A tool balancer shows its set load, 9 to 15 kg in steps of 1 kg, on a rotating dial that this part provides. It lies in a round recess 59 mm across and 9.5 mm deep and turns on a shoulder screw 7 mm in diameter, with 6 mm between the recess floor and an 11 mm head. The drive is a steel pinion 17.4 mm below the screw, with 11 teeth of module 0.6, 20°, profile shift 0.4, standing from the floor to 3.5 mm in front of it. The pinion makes 3.35 turns from the lowest setting to the highest. The only load is friction; the air carries dust and oil mist. Yearly need: 8,000.

3.35 pinion turns must become less than one turn of the dial. A ring of 69 inside teeth gives 3.35 × 360° × 11/69 = 192°, so seven marks stand 32° apart. Its centre distance is 0.6 × (69 − 11)/2 = 17.4 mm, as required, and the pinion stays hidden behind the disc.

Acetal runs dry on steel and resists oil. Injection moulding makes the disc, the teeth and the raised scale in one shot, so the small teeth need no cutting. The disc is 55 mm across and 2 mm thick. The teeth reach from its back to 0.5 mm above the recess floor and overlap the pinion by 3 mm.

The hub is 5.7 mm long on the 6 mm shoulder, so the screw can be tightened without clamping it. A collar on the front surrounds the screw head.

Nine like strokes without figures would show no load, so raised figures 9 to 15 stand at the seven middle strokes. They are 4 mm high, on the free 8 mm between the strokes and the rim, and stand out only 0.4 mm, so their straight sides leave the mould. Raising the load turns the dial anticlockwise, seen from the front, so the figures rise clockwise.

They are read at a fixed mark straight above the screw. That mark is asked of the designer of the label round the recess: a printed arrow 5 mm high, pointing down at the dial.

The model, in build123d:

```python
"""Dial. It turns on the Y axis; y runs rearward, with the recess floor at y = -11.5, and the pinion lies toward -z."""

from math import acos, cos, degrees, pi, radians, sin, tan
from build123d import *

RECESS_Y = -11.5
DIAL_SEAT = -17.3
DIAL_R, DIAL_Y, DIAL_T, SCALE_R, TICK_L, TICK_STEP, FIRST_TICK = 27.5, -18, 2, 14.7, 4, 32, 60
DIAL_MODULE = 0.6
DIAL_TEETH = 69
DIAL_SHIFT = 0.4
BACKLASH = 0.1
FIGURE_R, FIGURE_H, STROKE_W, DIGIT_STEP = 22.8, 0.4, 0.8, 3.4
STROKES = {  # of each digit, from place to place on a keypad with 1 at the lower left
    "0": "13 39 79 17", "1": "13 28 78", "2": "13 14 46 69 79", "3": "13 39 46 79", "4": "39 46 47", "5": "13 36 46 47 79", "9": "13 39 46 47 79"}
CUT = Mode.SUBTRACT


def front(y):
    """The plane at depth y, seen from the front."""
    return Plane.XZ.offset(-y)


def polar(r, angle):
    return r * cos(radians(angle)), r * sin(radians(angle))


def outline(*corners):
    """A polygon; a third number rounds that corner."""
    with BuildSketch() as sketch:
        Polygon(*[c[:2] for c in corners], align=None)
        for x, y, radius in (c for c in corners if len(c) == 3):
            fillet(sketch.vertices().sort_by_distance((x, y, 0))[0], radius)
    return sketch.sketch


def turned(*profile, axis=Axis.Y):
    """A solid of revolution from (radius, place along the axis)."""
    with BuildPart() as part:
        with BuildSketch(Plane.XY if axis == Axis.Y else Plane.XZ):
            add(outline(*profile))
        revolve(axis=axis)
    return part.part


def strip(start, heading, path, thickness):
    """The edge of a bent strip. The path of its middle lists straights and (angle to the left, radius)."""
    with BuildSketch() as sketch:
        with BuildLine():
            ends = []
            for side in (thickness / 2, -thickness / 2):
                first = point = Vector(start) + polar(side, heading + 90)
                way = heading
                for move in path:
                    if isinstance(move, tuple):
                        angle, radius = move
                        point = JernArc(point, polar(1, way), radius - side * angle / abs(angle), angle) @ 1
                        way += angle
                    else:
                        point = PolarLine(point, move, way) @ 1
                ends.append((first, point))
            for pair in zip(*ends):
                Line(*pair)
        make_face()
    return sketch.sketch


def gear(module, teeth, shift, backlash, root, tip):
    """Involute teeth of 20 degrees, the first on +x."""
    pitch, pressure = module * teeth / 2, radians(20)
    base, involute = pitch * cos(pressure), lambda a: tan(a) - a
    half = (pi / 2 + 2 * shift * tan(pressure) - backlash / module) / teeth + involute(pressure)
    low = max(base, root)
    flank = [(r, degrees(half - involute(acos(base / r)))) for r in (low + (tip - low) * (k / 4) ** 1.5 for k in range(5))]
    with BuildSketch() as sketch:
        with BuildLine():
            for middle in (360 * k / teeth for k in range(teeth)):
                for side in (1, -1):
                    Spline(*[polar(r, middle + side * a) for r, a in flank])
                    if root < base:
                        Line(polar(root, middle + side * flank[0][1]), polar(base, middle + side * flank[0][1]))
                CenterArc((0, 0), tip, middle - flank[-1][1], 2 * flank[-1][1])
                CenterArc((0, 0), root, middle + flank[0][1], 360 / teeth - 2 * flank[0][1])
        make_face()
    return sketch.sketch


def figures(number):
    """A number in straight strokes, 4 mm high, with its middle at the origin."""
    w = STROKE_W / 2
    with BuildSketch() as sketch:
        for k, digit in enumerate(number):
            middle = (k - (len(number) - 1) / 2) * DIGIT_STEP
            for stroke in STROKES[digit].split():
                (x1, y1), (x2, y2) = [(middle + ((int(p) - 1) % 3 - 1) * 0.9, ((int(p) - 1) // 3 - 1) * 1.6) for p in stroke]
                Polygon((x1 - w, y1 - w), (x2 + w, y1 - w), (x2 + w, y2 + w), (x1 - w, y2 + w), align=None)
    return sketch.sketch


back, foot, pitch = DIAL_Y + DIAL_T, RECESS_Y - 0.1, DIAL_MODULE * DIAL_TEETH / 2
with BuildPart() as dial:
    add(turned((3.65, DIAL_SEAT), (5.6, DIAL_SEAT), (5.7, DIAL_Y - 1.5, 0.5), (7.1, DIAL_Y - 1.5, 0.5), (7.3, DIAL_Y),
               (DIAL_R - 0.1, DIAL_Y, 0.5), (DIAL_R, back), (6.2, back), (5.4, back + 1.5), (5.3, foot), (3.75, foot)))
    # ring of inside teeth
    add(turned((pitch - 1, back), (pitch + 2.7, back), (pitch + 2.6, foot - 0.4), (pitch - 1, foot - 0.4)))
    with BuildSketch(front(back)):
        add(gear(DIAL_MODULE, DIAL_TEETH, DIAL_SHIFT, -BACKLASH, pitch + DIAL_MODULE * (DIAL_SHIFT - 0.75), pitch + DIAL_MODULE * (DIAL_SHIFT + 1.3)), rotation=-90)
        Circle(10, mode=CUT)
    extrude(amount=back - foot, mode=CUT)
    # scale: seven ticks between two end marks
    with BuildSketch(front(DIAL_Y)):
        add(strip(polar(SCALE_R, FIRST_TICK - 3), FIRST_TICK + 87, [(8 * TICK_STEP + 6, SCALE_R)], 1.3))
        with PolarLocations(SCALE_R + TICK_L / 2, 9, FIRST_TICK, 9 * TICK_STEP):
            Rectangle(TICK_L, 1.3)
    extrude(amount=1, taper=18)
    # figures 9 to 15, rising clockwise, with their tops toward the rim
    with BuildSketch(front(DIAL_Y)):
        for load in range(9, 16):
            with PolarLocations(FIGURE_R, 1, FIRST_TICK + (16 - load) * TICK_STEP):
                add(figures(str(load)), rotation=-90)
    extrude(amount=FIGURE_H)

result = dial.part
```
